- Two identical shelves brace a robot's tower. One carries the upper cabin, about 13 kg with goods; the other carries two door motors and two boards.
- Datum: top face, at the robot's middle; +y towards the doors.
- Frame profiles: inner faces at x = ±178.5, M4 screws at y = −150 and 42, z = −13.
- Cabin faces bear on the plane y = 204.5, M4 screws at x = −120, 0 and 120, z = −13.
- Motor bracket on top: M4 at x = 0, y = 32 and 81.
- Boards on top, M3: 80 × 130 pattern centred at (−108, −85), and 90 × 52 at (105, −95).
- Beyond y = 88 the door drives come within 166 mm of the middle.
- A cabin's roof lies 23 mm below the top face.
- 6,000 a year.

The shelf is 2 mm aluminium sheet, laser cut, with four flanges bent down. The flanges are needed twice over. They take the frame's and the cabin's screws, and they stiffen the sheet: a flat one, 400 mm deep, would sag about 4 mm under 130 N over its 357 mm span.

They are 20 mm high, which leaves 3 mm above the cabin roof below.

In plan it is a cross. From y = −168 to 54 it reaches the frame at ±178.5. Elsewhere it is 320 mm wide, 6 mm clear of the door drives on each side. Its overhang towards the doors is still to be tested. The open corners also let all four flanges bend without notching.

All threads are pressed-in nuts or standoffs, because 2 mm of aluminium is too thin to tap for parts that come off in service. One hole pattern serves both places; the upper shelf leaves the bracket and board holes empty.

CAD program (FreeCAD, mm):

```python
"""Shelf. One under the upper cabin and one under the door motors and boards; its top is z = 0."""

import math

import FreeCAD as App
import Part
from FreeCAD import Vector

X, Y, Z = Vector(1, 0, 0), Vector(0, 1, 0), Vector(0, 0, 1)
CLINCH = {3: 4.2, 4: 5.4, 5: 6.4}  # holes for self-clinching nuts and standoffs
LINER_WALL = 3.5
CABIN_MOUTH = 208
APRON_SCREWS = (-120, 0, 120)
POST_X = 181
WEB = 5
BRACKET_SCREWS = [(0, 32), (0, 81)]
SHEET = 2
SHELF_FLANGE = 20
SHELF_SCREW_DROP = 13
SHELF_HALF, SHELF_WING = (160, CABIN_MOUTH - LINER_WALL), (-168, 54)
UPRIGHT_Y = -150
SHELF_SCREW_Y = 42
FRAME_X = POST_X - WEB / 2
DOOR_BOARD_AT = (-108, -85)
DOOR_HOLES = [(x, y) for x in (-40, 40) for y in (-65, 65)]
COMPUTER_HOLES = [(x, y) for x in (-45, 45) for y in (-26, 26)]
SCREEN_COMPUTER_AT = (105, -95)


def holes(points, way, d, depth):
    return [Part.makeCylinder(d / 2, depth, Vector(*p), way) for p in points]


def folded(half, start, end, t, r):
    """A sheet t thick along x, its two sides at y = -half and half folded down with inside radius r."""
    bend = r + t
    c = half - bend

    def line(y1, z1, y2, z2):
        return Part.LineSegment(Vector(start, y1, z1), Vector(start, y2, z2)).toShape()

    def arc(side, radius):
        k = radius * math.sqrt(0.5)
        return Part.Arc(
            Vector(start, side * (c + radius), -bend),
            Vector(start, side * (c + k), k - bend),
            Vector(start, side * c, radius - bend),
        ).toShape()

    section = Part.Wire([
        line(-half, -SHELF_FLANGE, -half, -bend),
        arc(-1, bend),
        line(-c, 0, c, 0),
        arc(1, bend),
        line(half, -bend, half, -SHELF_FLANGE),
        line(half, -SHELF_FLANGE, half - t, -SHELF_FLANGE),
        line(half - t, -SHELF_FLANGE, half - t, -bend),
        arc(1, r),
        line(c, -t, -c, -t),
        arc(-1, r),
        line(t - half, -bend, t - half, -SHELF_FLANGE),
        line(t - half, -SHELF_FLANGE, -half, -SHELF_FLANGE),
    ])
    return Part.Face(section).extrude(X * (end - start))


def level(points, z):
    return [(x, y, z) for x, y in points]


def shifted(points, by):
    return [(x + by[0], y + by[1]) for x, y in points]


DOOR_FIXINGS, SCREEN_FIXINGS = shifted(DOOR_HOLES, DOOR_BOARD_AT), shifted(COMPUTER_HOLES, SCREEN_COMPUTER_AT)

t = SHEET
shelf = folded(SHELF_HALF[1], -SHELF_HALF[0], SHELF_HALF[0], t, t)
wings = folded(FRAME_X, SHELF_WING[0], SHELF_WING[1], t, t).rotated(Vector(0, 0, 0), Z, 90)
shelf = shelf.fuse(wings).removeSplitter()

cuts = holes([(-FRAME_X, at, -SHELF_SCREW_DROP) for at in (UPRIGHT_Y, SHELF_SCREW_Y)], X, CLINCH[4], 2 * FRAME_X)
cuts += holes([(at, SHELF_HALF[1], -SHELF_SCREW_DROP) for at in APRON_SCREWS], -Y, CLINCH[4], t)
cuts += holes(level(BRACKET_SCREWS, 0), -Z, CLINCH[4], t)
cuts += holes(level(DOOR_FIXINGS + SCREEN_FIXINGS, 0), -Z, CLINCH[3], t)

result = shelf.cut(cuts)
Part.show(result)
```
